Two small motors in a robot's forearm are plugged in through a window from below, and that window needs a hatch. From the window's centre, with x along the arm, the window measures 43 mm in x and 84 mm in y. M3 threads are at x ±26, y ±18. The seat lies between walls 90 mm apart. Tool lines pass 6 mm below the seat, so nothing may hang lower, screw heads included. A cable bundle crosses the hatch at (8.5, −29.5) in a slit grommet made for an 18 mm hole in a 2 mm panel. Its four plugs are already in the motors when the hatch goes on: the leads reach only 26 to 80 mm past it, too short to plug in with the hatch hanging on them. Yearly need: 1,500.

Because the cable is plugged in before the hatch goes on, the grommet hole has to open to the edge. I give the 18 mm hole a slot 14 mm wide out to the nearest short side. Cable and grommet slide in sideways, and the rubber, squeezed through the narrower slot, then stays in the hole. The plate is 61 × 89 mm, which fits between the walls with 0.5 mm each side and laps the window by 9 mm where the screws are. The grommet sets the thickness at 2 mm. Low button heads then stay inside the 6 mm. It's a flat blank with no load, so laser-cut DC01 sheet, tumbled and painted, does the job.

The model, in build123d:

```python
"""Motor hatch. x is measured along the arm from its elbow axis, so the window's centre is at (347.5, 0); the face at z = 2 lies against the seat."""

import math
from build123d import *

CLEAR = {3: 3.4, 4: 4.5, 5: 5.5, 6: 6.6, 8: 9, 10: 11, 12: 13.5, 16: 18}
CENTRE = (0, 0)


def grid(du, dv, at=CENTRE):
    return [(at[0] + a * du / 2, at[1] + b * dv / 2) for a, b in ((-1, -1), (1, -1), (1, 1), (-1, 1))]


def rect(u0, u1, v0, v1, r=0):
    return [(u0, v0, r), (u1, v0, r), (u1, v1, r), (u0, v1, r)]


SHEET_T = 2
HATCH = (317, 378, -44.5, 44.5)
HATCH_SCREWS = grid(52, 36, (347.5, 0))
GROMMET_AT = (356, -29.5)
GROMMET_HOLE = 18
GROMMET_BORE = 11


def spot(side, level, at=CENTRE):
    u, v = at[:2]
    return Vector({"x": (level, u, v), "y": (u, level, v), "z": (u, v, level)}[side[-1]])


def corners(points):
    """For each corner (u, v, radius): where its arc begins, its middle and its end; a sharp corner gives one point."""
    out = []
    for before, here, after in zip(points[-1:] + points[:-1], points, points[1:] + points[:1]):
        p, r = Vector(*here[:2]), here[2] if len(here) > 2 else 0
        a, b = (Vector(*before[:2]) - p).normalized(), (Vector(*after[:2]) - p).normalized()
        half = math.acos(max(-1, min(1, a.dot(b)))) / 2
        arc = [p + a * (r / math.tan(half)), p + (a + b).normalized() * (r / math.sin(half) - r), p + b * (r / math.tan(half))] if r else [p]
        out.append([(q.X, q.Y) for q in arc])
    return out


def contour(points, axis="z", level=0):
    """A closed outline of lines and corner arcs."""
    arcs, edges = [[spot(axis, level, q) for q in arc] for arc in corners(points)], []
    for arc, following in zip(arcs, arcs[1:] + arcs[:1]):
        if len(arc) == 3:
            edges.append(Edge.make_three_point_arc(*arc))
        if (following[0] - arc[-1]).length > 1e-5:
            edges.append(Edge.make_line(arc[-1], following[0]))
    return Wire(edges)


with BuildPart() as part:
    with BuildSketch():
        add(Face(contour(rect(*HATCH, 3))))
        with Locations(GROMMET_AT):
            Circle(GROMMET_HOLE / 2, mode=Mode.SUBTRACT)
            Rectangle(GROMMET_BORE + 3, GROMMET_HOLE, align=(Align.CENTER, Align.MAX), mode=Mode.SUBTRACT)
        with Locations(*HATCH_SCREWS):
            Circle(CLEAR[3] / 2, mode=Mode.SUBTRACT)
    extrude(amount=SHEET_T)

result = part.part
```
